Inside the open end of a round sheet-steel cover, 394 mm in bore, a rim must give six M6 screws something to hold, so that a flat lid of about 10 kg can be taken off for service. The screws lie on a 372 circle, from 30 degrees on, and the lid seats flush with the cover's end. A valve, plugs and a circuit board on the lid's inner side pass through the rim and reach 181 mm from the centre, but only 170 in line with the screws. Coolant splashes the joint from outside. The yearly need is 20.

A full ring wide enough for the threads would catch the fittings on the lid. So I make a narrow frame, 12 mm wide with an opening of 370, and add a round lug of 9 mm radius at each screw. The lugs reach in to a radius of 177, where the fittings stop at 170; elsewhere the opening's radius of 185 clears their 181.

The rim is laser-cut from 6 mm mild steel, since the outline costs the laser nothing extra and the steel welds to the cover. Six millimetres gives an M6 screw six turns of thread, enough for a lid. The outside is 393.8 across, so it slips into the shell and is welded flush with its end. The threads are drilled and tapped right through, so coolant could creep along the screws to the circuit board, as it could between bare faces. To keep it out, the weld runs all the way round and is dressed flush, the lid is bedded on the rim in a bead of liquid gasket that passes inside the screws, and the screws go in with a thread sealant that lets them out again.

The part in FreeCAD (millimetres):

```python
"""Tail cover rim."""

import math
import FreeCAD as App
import Part
from FreeCAD import Vector

TAIL_COVER_D = 400
TAIL_SHEET = 3
LID_T = 6
LID_BOLT_CIRCLE = 372
LUG_R = 9
TAP = 6


def polar(r, angle):
    return Vector(r * math.cos(math.radians(angle)), r * math.sin(math.radians(angle)), 0)


def circle(d, count, start=0):
    return [polar(d / 2, start + 360 * k / count) for k in range(count)]


TAIL_LID_BOLTS = circle(LID_BOLT_CIRCLE, 6, 30)


def frame_window(r):
    """The opening of a narrow frame with a round lug at each screw"""
    bolt_r = LID_BOLT_CIRCLE / 2
    # half the angle that a lug takes out of the opening's circle
    half = math.degrees(math.acos((r**2 + bolt_r**2 - LUG_R**2) / (2 * r * bolt_r)))
    starts = circle(2 * r, 6, 30 - half)
    tips = circle(2 * (bolt_r - LUG_R), 6, 30)
    ends = circle(2 * r, 6, 30 + half)
    middles = circle(2 * r, 6, 60)
    edges = []
    for k in range(6):
        edges.append(Part.Arc(starts[k], tips[k], ends[k]).toShape())
        edges.append(Part.Arc(ends[k], middles[k], starts[(k + 1) % 6]).toShape())
    return Part.Face(Part.Wire(edges))


TAIL_SHELL_R = TAIL_COVER_D / 2 - TAIL_SHEET

rim = Part.makeCylinder(TAIL_SHELL_R - 0.1, LID_T)
window = frame_window(TAIL_SHELL_R - 12).extrude(Vector(0, 0, LID_T + 2))
window.translate(Vector(0, 0, -1))
rim = rim.cut(window)

TAIL_END_HOLES = [Part.makeCylinder(TAP / 2, LID_T + 2, p - Vector(0, 0, 1)) for p in TAIL_LID_BOLTS]

result = rim.cut(Part.makeCompound(TAIL_END_HOLES))
Part.show(result)
```
